We need the wrist housing of a painting arm. It swings on J5 (y) between two fork plates, whose inner faces are at y = ±80, and carries J6 (z). The axes meet at the origin.

On +y, J5's reducer hub has its face at y = 43: 62 mm across, eight M4 on 42, screwed from the wrist's inside. A lip seal, 120 outside and 12 wide, runs round a fixed 100 mm collar at that end. On −y a bearing carrier with a 100 mm flange, 8 thick, is held by six M4 on 86; behind the flange it needs a 72 mm way. J6's reducer seats at z = 90: body 64 across, 26 deep, eight M3 on 74, under a 94 mm nose ring.

A gear case, 40 mm wide, lies inside. Its grease nipple faces −x at z = 5 and must be reachable. Purge air enters through J5's hollow hub. J5 is at zero when a gauge blade enters a notch in the wrist's −y face, 4 mm wide, 5 deep and open to the rim at +x, and its twin in the fork plate. The user's equipment needs two M4 threads on the −x side at y = 38, one at z = 0 and one 25° round toward −z. J5 peaks at 56 N m. Solvent mist outside. Yearly need: 40.

Two crossing cylinders with a room inside make the wrist: a barrel along J5 and a stub along J6, sand-cast together in A356 over one core and machined in three set-ups.

The barrel is 132 mm across, which leaves 6 mm round the 120 mm seal. At 154 mm long it clears each fork plate by 3 mm. The stub matches the nose ring at 94 mm, and its 64 mm bore leaves 15 mm of wall for the M3 threads.

Inside, a 10 mm wall meets J5's hub. Its eight screws go in from −y, through the 72 mm way, before the bearing carrier closes it. At 56 N m each carries 56 / (8 × 0.021) = 333 N. A 20 mm hole in the same wall lets the purge air in.

An M16 × 1.5 thread at z = 5 on the −x side gives the way to the nipple, and a plug shuts it.

The part in FreeCAD (millimetres):

```python
"""Wrist."""

import math

import FreeCAD as App
import Part
from FreeCAD import Vector

PITCH = {3: 0.5, 4: 0.7}
CLEAR = {3: 3.4, 4: 4.5}
LEAD_IN = 0.5
MEDIUM_FACE, MEDIUM_HUB, MEDIUM_HUB_PCD, MEDIUM_HUB_N, MEDIUM_HUB_M = 19, 62, 42, 8, 4
SMALL_PCD, SMALL_N, SMALL_M, SMALL_BODY = 74, 8, 3, 64
HUB_PILOT = 3  # how far a link's recess grips a reducer's hub
J5_SEAL_BORE, J5_SEAL_OD, J5_SEAL_WIDTH = 100, 120, 12
SPOT_D, MEDIUM_WALL = 50, 10  # under the heads of a medium reducer's hub screws
WRIST_R, WRIST_HALF, NOSE_D = 66, 77, 94
WRIST_WALL, AIR_WAY = 6, 20
J5_SEAT = 62
J6_SEAT = 90
QUILL_D = 100
QUILL_T = 8
QUILL_PCD = 86
QUILL_WAY = 72
GREASE_Z, GREASE_PLUG = 5, 16
NOTCH, NOTCH_R = (14, 4, 5), 67
J5_HUB_Y = J5_SEAT - MEDIUM_FACE
OVER = 1  # drills start this far outside the round of the barrel


def polar(r, angle):
    return r * math.cos(math.radians(angle)), r * math.sin(math.radians(angle))


def circle_of(pcd, count, start=0.0):
    """Points of a bolt circle."""
    return [polar(pcd / 2, start + 360 * k / count) for k in range(count)]


def on(way, level, points=((0, 0),)):
    """Places on the face at that level which looks along way ("+X" to "-Z"); points give the other two coordinates."""
    k = "XYZ".index(way[1])
    out = Vector(*[(1 if way[0] == "+" else -1) * (i == k) for i in range(3)])
    x_dir = Vector(0, 1, 0) if k == 0 else Vector(1, 0, 0)
    turn = App.Rotation(x_dir, out.cross(x_dir), out, "ZXY")
    return [App.Placement(Vector(*p[:k], level, *p[k:]), turn) for p in points]


def at(way, level, point=(0, 0)):
    return on(way, level, [point])[0]


def rod(d, z0, z1, place=App.Placement()):
    return Part.makeCylinder(d / 2, z1 - z0, Vector(0, 0, z0)).transformed(place.toMatrix())


def holes(places, d, depth):
    return [rod(d, -depth, 0, place) for place in places]


def tapped(places, m, depth):
    """Blind threads, drilled three pitches deeper."""
    return holes(places, m, depth) + holes(places, m - PITCH[m], depth + 3 * PITCH[m])


def seat(place, d, depth):
    """A bore with a lead-in."""
    bore = Part.makeCylinder(d / 2, depth - LEAD_IN, Vector(0, 0, -depth))
    lead_in = Part.makeCone(d / 2, d / 2 + LEAD_IN, LEAD_IN, Vector(0, 0, -LEAD_IN))
    return bore.fuse(lead_in).transformed(place.toMatrix())


def slot(place, length, width, depth):
    a, r = (length - width) / 2, width / 2
    wire = Part.Wire([
        Part.LineSegment(Vector(-a, -r, 0), Vector(a, -r, 0)).toShape(),
        Part.Arc(Vector(a, -r, 0), Vector(a + r, 0, 0), Vector(a, r, 0)).toShape(),
        Part.LineSegment(Vector(a, r, 0), Vector(-a, r, 0)).toShape(),
        Part.Arc(Vector(-a, r, 0), Vector(-a - r, 0, 0), Vector(-a, -r, 0)).toShape(),
    ])
    return Part.Face(wire).extrude(Vector(0, 0, -depth)).transformed(place.toMatrix())


def wrist_skin():
    barrel = rod(2 * WRIST_R, -WRIST_HALF, WRIST_HALF, at("+Y", 0))
    skin = barrel.fuse(rod(NOSE_D, 0, J6_SEAT)).removeSplitter()
    return skin.makeFillet(6, [e for e in skin.Edges if isinstance(e.Curve, Part.BSplineCurve)])


def wrist_core():
    wall, far, r = J5_HUB_Y - MEDIUM_WALL - 2, 21 - WRIST_HALF, WRIST_R - WRIST_WALL
    core = rod(2 * r, far, wall, at("+Y", 0))
    return core.makeChamfer(5, [e for e in core.Edges if isinstance(e.Curve, Part.Circle)])


hub_holes = circle_of(MEDIUM_HUB_PCD, MEDIUM_HUB_N, 180 / MEDIUM_HUB_N)
flange_holes = circle_of(SMALL_PCD, SMALL_N, 180 / SMALL_N)
spare_threads = [
    App.Placement(Vector(0, 0, 0), App.Rotation(Vector(0, 1, 0), turn)) * at("-X", -WRIST_R - OVER, (38, 0))
    for turn in (0, -25)
]

cuts = [
    wrist_core(),
    seat(at("+Y", WRIST_HALF), J5_SEAL_OD, J5_SEAL_WIDTH),
    *holes(on("+Y", WRIST_HALF), J5_SEAL_BORE + 4, WRIST_HALF - J5_HUB_Y - HUB_PILOT),
    seat(at("+Y", J5_HUB_Y + HUB_PILOT), MEDIUM_HUB, HUB_PILOT),
    *holes(on("+Y", J5_HUB_Y), AIR_WAY, MEDIUM_WALL),
    *holes(on("+Y", J5_HUB_Y, hub_holes), CLEAR[MEDIUM_HUB_M], MEDIUM_WALL),
    *holes(on("+Y", J5_HUB_Y - MEDIUM_WALL), SPOT_D, 4),
    seat(at("-Y", -WRIST_HALF), QUILL_D, QUILL_T),
    *holes(on("-Y", -WRIST_HALF), QUILL_WAY, 24),
    *tapped(on("-Y", QUILL_T - WRIST_HALF, circle_of(QUILL_PCD, 6)), 4, 8),
    seat(at("+Z", J6_SEAT), SMALL_BODY, 45),
    *tapped(on("+Z", J6_SEAT, flange_holes), SMALL_M, 9),
    *holes(on("-X", -WRIST_R - OVER, [(0, GREASE_Z)]), GREASE_PLUG, 2 * WRIST_WALL + OVER),  # M16 x 1.5, the way to the grease nipple
    *tapped(spare_threads, 4, 8 + OVER),
    slot(at("-Y", -WRIST_HALF, (NOTCH_R, 0)), *NOTCH),
]

wrist = wrist_skin()
for tool in cuts:
    wrist = wrist.cut(tool)

result = wrist.removeSplitter()
Part.show(result)
```
